The lid keeps room light out of a sample compartment and works its safety switch. It opens with one hand, stays open, and stays shut without a latch. Millimetres from the middle of the hinge axis:

- Pins: two, 3 across, 12 long, inner ends 47.6 from the middle.
- Well: 108 wide, floor 18.5 below, back wall 12.5 behind.
- Kerb round the opening: 94 x 83 outside, centred 56.5 in front, 12 (front) to 18 (back) above the floor.
- Surrounding deck: 5 above the axis, rising 4 degrees backwards. The case's front is 110 ahead at floor level and leans back 8 degrees.
- Magnet: 6 x 3, lower face 37 below, 80 in front, 35.5 left, beside a reed switch.
- Behind: a panel leaning back 30 degrees, 28 away at axis height. The open lid rests there; a hand presses it with 40 N.
- A shelf 122.5 above.
- Wiped with 70% ethanol. Yearly need: 1,000.

Light has to be stopped without a seal that a hand must press shut. A skirt under the lid therefore hangs round the kerb, 1.7 mm clear at the sides, and light must turn up and over to get in. The inside is painted black. At the back the skirt is cut 10.5 mm short, so that it swings past the kerb.

The lid is an ABS moulding with a 3 mm shell, flush with the deck. The skirt is 1.5 mm at its edge, thin against the shell. The front bows out 6.5 mm as a finger lip. That point is 118 mm from the pins, so it passes under the shelf by about 4.6 mm.

Weight holds the lid shut and, past upright, open. It then rests near its front edge, 109 mm from the pins. A 40 N hand midway gives 40 x 109 / 4 = 1,090 N mm, or 6.8 MPa in the top alone (107 x 3^2 / 6 = 161 mm3).

Two lugs, drilled 3.1 mm in a jig, turn on the pins. A hollow post carries the magnet down to the switch.

CAD program (CadQuery, mm):

```python
"""Lid, shut. Its middle is x = 0, its front looks to -y, and z is up; the hinge axis lies at y = -42, z = 107.5."""

from math import radians, tan
import cadquery as cq


def slope(angle):
    return tan(radians(angle))


SIDES = (-1, 1)
DEPTH = 320
RIM = 32
WALL = 3
EDGE_R = 8
FRONT_LEAN = 8
DECK_SLOPE = 4
DECK_Z = 105
RIDGE_Z = 205.5
DECK_Y = -DEPTH / 2 + (DECK_Z - RIM) * slope(FRONT_LEAN)


def deck(y):
    return DECK_Z + (y - DECK_Y) * slope(DECK_SLOPE)


DECK = cq.Plane(origin=(0, 0, deck(0)), xDir=(1, 0, 0), normal=(0, -slope(DECK_SLOPE), 1))
LID_X = -69.5
LID_W = 107.2
LID_BACK = -30.2
LID_BOW = 6.5
WELL_Z = 89
MOUTH = (89, 78)
MOUTH_Y = -98.5
SKIRT_W = 100.4
HINGE = cq.Vector(LID_X, -42, 107.5)
PIN_L = 12
LUG = 4
LUG_BORE = 3.1
MAGNET, MAGNET_D, MAGNET_T = cq.Vector(-105, -122, 70.5), 6, 3


def beyond(plane, offset=0):
    """Block covering everything on the normal side of a plane."""
    return cq.Workplane(plane).workplane(offset=offset).rect(2 * DEPTH, 2 * DEPTH).extrude(DEPTH)


def rounded(width, height, radius):
    return cq.Sketch().rect(width, height).vertices().fillet(radius)


def lid_body(inset, width):
    """Flush with deck and front at its sides, bowed out between them."""
    front = -DEPTH / 2 + (WELL_Z - RIM) * slope(FRONT_LEAN)
    radius = (LID_W ** 2 / 4 + LID_BOW ** 2) / 2 / LID_BOW
    cone = cq.Solid.makeCone(
        radius - inset,
        radius - inset - 40 * slope(FRONT_LEAN),
        40,
        cq.Vector(0, front - LID_BOW + radius, WELL_Z + 0.5),
    )
    box = (
        cq.Workplane("XY")
        .box(width, DEPTH, 2 * RIDGE_Z, centered=(True, False, False))
        .translate((0, -DEPTH, 0))
    )
    return (
        cq.Workplane(obj=cone)
        .intersect(box)
        .cut(beyond(DECK, -inset))
        .faces(">Z").edges("<Y").fillet(EDGE_R - inset)
    )


def lid_moulding():
    skirt = cq.Workplane("XY", origin=(0, MOUTH_Y + 1.5, WELL_Z))
    ribs = skirt.placeSketch(rounded(SKIRT_W, MOUTH[1] + 17, 4)).extrude(30, taper=-0.6)
    ribs = ribs.cut(
        skirt.placeSketch(rounded(SKIRT_W - 3, MOUTH[1] + 14, 2.5)).extrude(30, taper=0.6)
    )
    # cut back to swing past the kerb
    ribs = ribs.cut(
        cq.Workplane("YZ")
        .polyline([(-72, WELL_Z), (LID_BACK, WELL_Z), (LID_BACK, 99.5), (-57, 99.5)])
        .close()
        .extrude(LID_W, both=True)
    )
    lugs = (
        cq.Workplane("XY", origin=(0, 0, HINGE.z - 4))
        .pushPoints([(s * (LID_W - LUG) / 2, HINGE.y - 3) for s in SIDES])
        .placeSketch(rounded(LUG + 0.6, 14, 0.5))
        .extrude(15, taper=-0.6)
    )
    # stops for the pins' inner ends
    stops = (
        cq.Workplane("XY", origin=(0, HINGE.y, HINGE.z - 2))
        .pushPoints([(s * (LID_W - PIN_L - 2.2) / 2, 0) for s in SIDES])
        .placeSketch(rounded(1.8, 5, 0.5))
        .extrude(15, taper=-0.6)
    )
    magnet = MAGNET - cq.Vector(LID_X, 0, 0)
    ribs = (
        ribs.union(lugs)
        .union(stops)
        .union(cq.Workplane(obj=cq.Solid.makeCone(MAGNET_D / 2 + 1.5, MAGNET_D / 2 + 1.9, 40, magnet)))
        .cut(cq.Workplane(obj=cq.Solid.makeCylinder(MAGNET_D / 2 + 0.1, MAGNET_T, magnet)))
        .cut(cq.Workplane(obj=cq.Solid.makeCone(MAGNET_D / 2 - 0.3, MAGNET_D / 2 - 0.7, 40, magnet)))
        .cut(beyond(DECK, -1))
    )

    lid = lid_body(0, LID_W + 2).cut(lid_body(WALL, LID_W + 4)).union(ribs)
    for s in SIDES:
        side = cq.Plane(origin=(s * LID_W / 2, 0, WELL_Z), xDir=(0, 1, 0), normal=(s, 0, slope(0.6)))
        lid = lid.cut(beyond(side))
    back = cq.Plane(origin=(0, LID_BACK, HINGE.z), xDir=(1, 0, 0), normal=(0, 1, slope(1)))
    lid = lid.cut(beyond(back))
    return lid.edges("|X").edges(">Z").fillet(2)


lid = lid_moulding()
for s in SIDES:
    lid = lid.cut(
        cq.Workplane("YZ", origin=(s * LID_W / 2, HINGE.y, HINGE.z))
        .circle(LUG_BORE / 2)
        .extrude(-s * (LUG + 1))
    )

result = lid
```
